- Job: carry the glass top of a benchtop tube capper, and close the gap below the slot through which its deck is driven.
- Datum: middle of the machine, z from the bench.
- Glass: 4 mm thick, 1.2 kg, top at z = 124; x from -283 to 295, y from -184 to 43. Its front is notched from x = -101 to 161, back to y = -149. A rubber seal fills the 1 mm round its edge.
- Around it: an ABS band, inner faces at x = -283.4 and 295, y = -184.5 at the top. The left one leans by 12.5°, and lies at x = -285.1 at z = 116. From z = 120 up the band is cut back for the seal, to x = -284.2 and 295.8, y = -185.3.
- Below: four pillars of 10 mm, tops at z = 116, at (-235, -170), (-266, 30), (255, -170) and (278, 24).
- Roller of 36 x 9.8 in the notch, axis along y at x = -8, z = 114, rear face at y = -165; its post reaches z = 119 and y = -155.
- Slot: x from -145 to 227, behind y = 44; the drive arm passes at z = 127. On both sides of the slot the housing's front wall, y from 44 to 47.5, ends at z = 124.8.
- Boards and a 159 x 97 mm supply are serviced from above.
- Wet cleaning. 150 a year.

The glass must lie flush and still leave a way to the electrics, so the piece is a frame. I mill it from ABS sheet, from below and above. ABS bonds to the band and takes the same paint. The frame's edges are upright, so at the band's leaning left side the joint under the glass widens from 1.0 mm at z = 120 to 1.9 at z = 116. It takes a gap-filling acrylic adhesive.

A recess 4 deep takes the glass and leaves 4 mm beneath it, down to the pillars. Four countersunk M4 screws go into them, and the glass hides the heads. The opening is 527 x 179 mm, which passes the supply.

In the glass's notch the frame keeps its full 8 mm and comes flush with the top. A window 36 x 12.3 mm lets the roller through, and a relief from below clears its post by 0.5. At the rear a sill 4 wide rises to z = 126. It forms the slot's lower edge, 1 mm under the drive arm, and holds back liquid on the glass across the slot.

Beside the sill, liquid would run in through the 0.8 mm under the housing's wall. So a soft closed-cell foam strip, 3 wide and 1.5 thick, is stuck on under the wall on both sides, butted against the sill's ends. It follows the wall round its corners onto the band, and the wall squeezes it to 0.8. A flush window for the roller would let liquid in too, so the window has a rim 1.5 wide, up to z = 126 like the sill. It can be no wider at the rear, where it ends at y = -162.5: the turntable's gear passes at z = 125.5, as near as y = -161.

The part in CadQuery (millimetres):

```python
"""Glass ledge. Bonded into the band, it stands on the pillars. The glass lies in its recess, and its rear edge is the sill of the deck's slot."""

import math
import cadquery as cq

CLEARANCE = {2: 2.4, 2.5: 2.9, 3: 3.4, 4: 4.5, 5: 5.5, 6: 6.6, 8: 9}


def about(middle, span):
    return middle - span / 2, middle + span / 2


def mid(span):
    return (span[0] + span[1]) / 2


def tan(angle):
    return math.tan(math.radians(angle))


LENGTH = 600
DEPTH = 380
FORMED_WALL = 4
CORNER = 11
DRAFT = 1
SEAM_Z = 67
TOP_Z = 124
LEFT_LEAN = 12.5
BAND_DRAFT = 1.5
BAND_END_Y = 54
FACE_Y = 44  # front of the housing's wall, at the top of the glass
SLOT_X, SLOT_Z = (-145, 227), (126, 140)
GLASS_T = 4
RIM = 3.2
NOTCH_X, NOTCH_Y = (-100, 160), -150
LEDGE_T, LEDGE_REAR, LEDGE_BOND = 4, FACE_Y + 4, 0.1
LEDGE_Z = TOP_Z - GLASS_T - LEDGE_T
LEDGE_OPENING = ((-257, 270), (-145, 34))  # with the glass out, boards, supply, camera and mirror come out through it
COVER_GAP = 0.3
PILLARS = [(-235, -170), (-266, 30), (255, -170), (278, 24)]
BAND_SCREW_D = 4
ROLLER_D = 36
ROLLER_W = 9.8
ROLLER_RIM = 1.5  # keeps liquid out of the roller's window; the turntable's gear passes 1.5 behind it, below its top
POST_X, POST_Y = (-20, 4), (-165, -155)
ROLLER_AT = (mid(POST_X), POST_Y[0])


def block(x, y, z, r=0):
    """A block between the given limits, its upright edges rounded."""
    solid = cq.Workplane("XY", origin=(x[0], y[0], z[0])).box(x[1] - x[0], y[1] - y[0], z[1] - z[0], centered=False)
    return solid.edges("|Z").fillet(r) if r else solid


def plate(z, *corners):
    """A flat plate between the given heights, through the corners (x, y), or (x, y, radius)."""
    solid = cq.Workplane("XY", origin=(0, 0, z[0])).polyline([c[:2] for c in corners]).close().extrude(z[1] - z[0])
    for x, y, r in (c for c in corners if len(c) == 3):
        solid = solid.edges(cq.selectors.NearestToPointSelector((x, y, mid(z)))).fillet(r)
    return solid


def upper_limits(inset, z):
    """The leaning sides that the band and the housing share."""
    rise = z - SEAM_Z
    return (-LENGTH / 2 + inset + rise * tan(LEFT_LEAN), LENGTH / 2 - inset - rise * tan(DRAFT)), (-DEPTH / 2 + inset + rise * tan(BAND_DRAFT), DEPTH / 2)


def glass():
    (left, right), (front, _) = upper_limits(RIM, TOP_Z)
    r = CORNER - RIM
    return plate((TOP_Z - GLASS_T, TOP_Z),
                 (left, front, r), (NOTCH_X[0], front, 6), (NOTCH_X[0], NOTCH_Y, 8), (NOTCH_X[1], NOTCH_Y, 8), (NOTCH_X[1], front, 6),
                 (right, front, r), (right, FACE_Y, 3), (left, FACE_Y, 3))


inset, end = FORMED_WALL + LEDGE_BOND, BAND_END_Y - COVER_GAP
(left, right), (front, _) = upper_limits(inset, TOP_Z)
ledge = plate((LEDGE_Z, TOP_Z),
              (left, front, CORNER - inset), (right, front, CORNER - inset), (right, end), (right - 9, end),
              (right - 9, LEDGE_REAR, 2), (left + 9, LEDGE_REAR, 2), (left + 9, end), (left, end))
ledge = ledge.union(block((SLOT_X[0] + 0.5, SLOT_X[1] - 0.5), (FACE_Y, LEDGE_REAR), (TOP_Z, SLOT_Z[0])))  # from its ends, foam strips run on under the housing's wall
ledge = ledge.cut(glass())
ledge = ledge.cut(block(*LEDGE_OPENING, (LEDGE_Z, TOP_Z), 6))

window = about(ROLLER_AT[0], ROLLER_D), (ROLLER_AT[1] - ROLLER_W - 1.5, ROLLER_AT[1] + 1)
ledge = ledge.union(block(*[(low - ROLLER_RIM, high + ROLLER_RIM) for low, high in window], (TOP_Z, SLOT_Z[0]), 2 + ROLLER_RIM))
ledge = ledge.cut(block(*window, (LEDGE_Z, SLOT_Z[0]), 2))
ledge = ledge.cut(block(about(ROLLER_AT[0], ROLLER_D + 4), (-DEPTH, POST_Y[1] + 1), (LEDGE_Z, TOP_Z - GLASS_T - 0.5), 4))  # room for the roller's post and axle

result = (
    ledge.copyWorkplane(cq.Workplane("XY", origin=(0, 0, TOP_Z - GLASS_T)))
    .pushPoints(PILLARS)
    .cskHole(CLEARANCE[BAND_SCREW_D], 2.25 * BAND_SCREW_D, 90)
)
```
